Behind each shoulder of an indoor robot stands a rotating warning beacon. Please design the upright body that carries it and hides its cable. One design should serve left and right; we need 60 a year.

Datum: the beacon's axis at the top of this part, z down as negative.

The robot's flat back panel is 56 mm from the axis. It has two M4 screws from inside at z −35 and −245, and a 10 mm cable hole at z −70. All lie 28 mm from the axis towards the robot's middle, so left and right are mirrored. On that inner side a hatch stands 57 mm from the axis.

On top sits a beacon mount, 112 mm across, with a 105 mm spigot reaching 13 mm down. One 2.9 mm tapping screw enters it from the side at z −7 and must be reachable from behind the robot. Beacon and mount weigh about 0.25 kg. The part is in full view and will be painted.

The body must be hollow, round to suit the beacon mount and flat where it meets the panel. Sintered PA12 makes that in one piece without a tool.

It is a 112 mm cylinder, 365 long, with a bullet-shaped lower end over the last 85 mm. One quarter is squared off, which gives two flats at right angles, each 56 mm from the axis. The right-hand part uses one flat. Turned by 90 degrees, the same part uses the other on the left. Each flat has its own two screw bosses and cable hole, so half of them stay unused.

The bosses are 12 mm across and take M4 heat-set inserts, because screws would soon strip threads in nylon. The wall is 2.5 mm, enough for a quarter of a kilogram.

The top opens to 106 mm, which leaves the spigot 0.5 mm all round and lets the loose powder out. The side screw's hole is on the round side, opposite the square corner, with a small flat seat for its head.

CAD program (OpenSCAD, mm):

```openscad
// Tank.

$fn = 180;

WALL = 3;
TANK_D = 112;
TANK_H = 365;
TANK_NOSE = 85;
TANK_FIX = 28;
TANK_SCREWS_Z = [-35, -245];
TANK_CABLE_Z = -70;
TANK_CABLE_D = 10;
CLEAR_3 = 3.4;
eps = 0.01;

function bezier(a, b, c, d, t) =
    pow(1 - t, 3) * a + 3 * t * pow(1 - t, 2) * b + 3 * t * t * (1 - t) * c + pow(t, 3) * d;

// A hole down from the origin, open at the top.
module hole(d, depth) {
    translate([0, 0, -depth]) cylinder(d = d, h = depth + eps);
}

// Places on the two flat sides, z pointing outwards.
module flats(z) {
    translate([-TANK_FIX, -TANK_D / 2, z]) rotate([90, 0, 0]) children();
    translate([-TANK_D / 2, -TANK_FIX, z]) rotate([0, -90, 0]) children();
}

module inserts() {
    for (z = TANK_SCREWS_Z) flats(z) children();
}

module seat_screw() {
    rotate([0, 0, 45]) translate([TANK_D / 2 - 0.5, 0, -7]) rotate([0, 90, 0]) children();
}

// A round tank with a bullet end; its square corner seats on the back shell.
module tank_form(inset) {
    r = TANK_D / 2 - inset;
    straight = TANK_H - TANK_NOSE;
    corner = 6 - inset;
    side = [r, -straight];
    tip = [0, inset - TANK_H];
    chord = norm(tip - side);
    steps = 64;

    rotate_extrude()
        polygon(concat(
            [[0, -inset], [r, -inset]],
            [for (i = [0 : steps])
                bezier(side, side + [0, -1.2 * chord / 3], tip + [0.9 * chord / 3, 0], tip, i / steps)]
        ));

    height = straight - 5 - 2 * inset;
    translate([0, 0, -inset - height])
        linear_extrude(height)
            hull() {
                polygon([[0, 0], [-r, 0], [0, -r]]);
                translate([corner - r, corner - r]) circle(corner);
            }
}

module tank() {
    difference() {
        union() {
            difference() {
                tank_form(0);
                tank_form(WALL - 0.5);
            }
            inserts() translate([0, 0, -10]) cylinder(r = 6, h = 9);
        }
        hole(TANK_D - 2 * WALL, WALL);
        inserts() hole(5, 10 + eps);
        flats(TANK_CABLE_Z) hole(TANK_CABLE_D, WALL);
        seat_screw() {
            translate([0, 0, 1]) hole(7, 1);
            hole(CLEAR_3, WALL);
        }
    }
}

tank();
```
